A floating body of 1,750 kg carries a fork at each end, and each fork straddles a fixed aluminium finger. Two cushions line each fork's jaws; this is one of them.

Measure depth outward from the fork's back plate.

- Each jaw's inner face is flat, 70 mm deep and 82 mm high, and lies 64 mm from the fork's middle.
- The finger is 24 mm wide. Centred, it occupies depths from 35 to 75 mm, and its flat side covers the lower 54 mm of the jaw's height.
- The fork drifts up to 30 mm in depth as well as sideways, and the cushion must still catch the finger.
- Leave at least 31 mm free on each side of the finger.
- Impact: up to 150 mm/s. Six stops share 20 J, so about 3.3 J falls to each.
- Oil mist is possible. Twenty a year.

Between jaw and finger there are 64 − 12 = 52 mm, and 31 must stay free, so up to 21 mm is left for rubber. I use 20 mm, which leaves 32 mm of free travel.

Thickness is what makes the stop soft. With a modulus near 4 MPa and 35 × 54 mm in contact, the block has about 380 N/mm. Then 3.3 J squeezes it by some 4 mm, a fifth of its thickness, at about 1.6 kN. The rubber's grade still has to be confirmed by test.

The block covers the jaw's full 70 mm depth. When the fork drifts 30 mm inward, the finger's near face is at 65 mm, so 5 mm still overlaps; a block 60 mm deep would miss it. The height matches the jaw's 82 mm, which gives the largest bond.

It is cut from 20 mm NBR sheet, which stands oil, with 4 mm corner radii, and glued to the jaw. No mould is needed.

The part in build123d (millimetres):

```python
"""Fork buffer."""

from types import SimpleNamespace as Sizes
from build123d import *

FORK = Sizes(x=-405, z=476, l=294, h=92, t=15, jaw=36, deep=70, jaw_h=82, buffer=20, pad=3)


def row(count, pitch, middle=0):
    return [middle + (k - (count - 1) / 2) * pitch for k in range(count)]


def pair(offset, middle=0):
    return row(2, 2 * offset, middle)


def span(size):
    """From and to; a single number is a length about the origin."""
    return sorted(size) if isinstance(size, (tuple, list)) else pair(size / 2)


def pad(sketch, plane, reach, mode=Mode.ADD):
    """Extrudes a sketch between two coordinates of the axis that is square to the plane."""
    low, high = span(reach)
    way = Vector(*map(abs, plane.z_dir))
    extrude(Pos(way * low) * (plane * sketch.sketch_local), high - low, dir=way, mode=mode)


def slab(x, y, z, r=0, plane=Plane.XY, mode=Mode.ADD):
    """A rectangle on the plane, with corner radius r, extruded."""
    u, v, reach = (x, y, z) if plane.z_dir.Z else (x, z, y) if plane.z_dir.Y else (y, z, x)
    (u0, u1), (v0, v1) = span(u), span(v)
    with BuildSketch(mode=Mode.PRIVATE) as outline:
        with Locations(((u0 + u1) / 2, (v0 + v1) / 2)):
            RectangleRounded(u1 - u0, v1 - v0, r) if r else Rectangle(u1 - u0, v1 - v0)
    pad(outline, plane, reach, mode)


with BuildPart() as buffer:
    slab(FORK.buffer, (-FORK.deep, 0), FORK.jaw_h, 4, Plane.YZ)

result = buffer.part
```
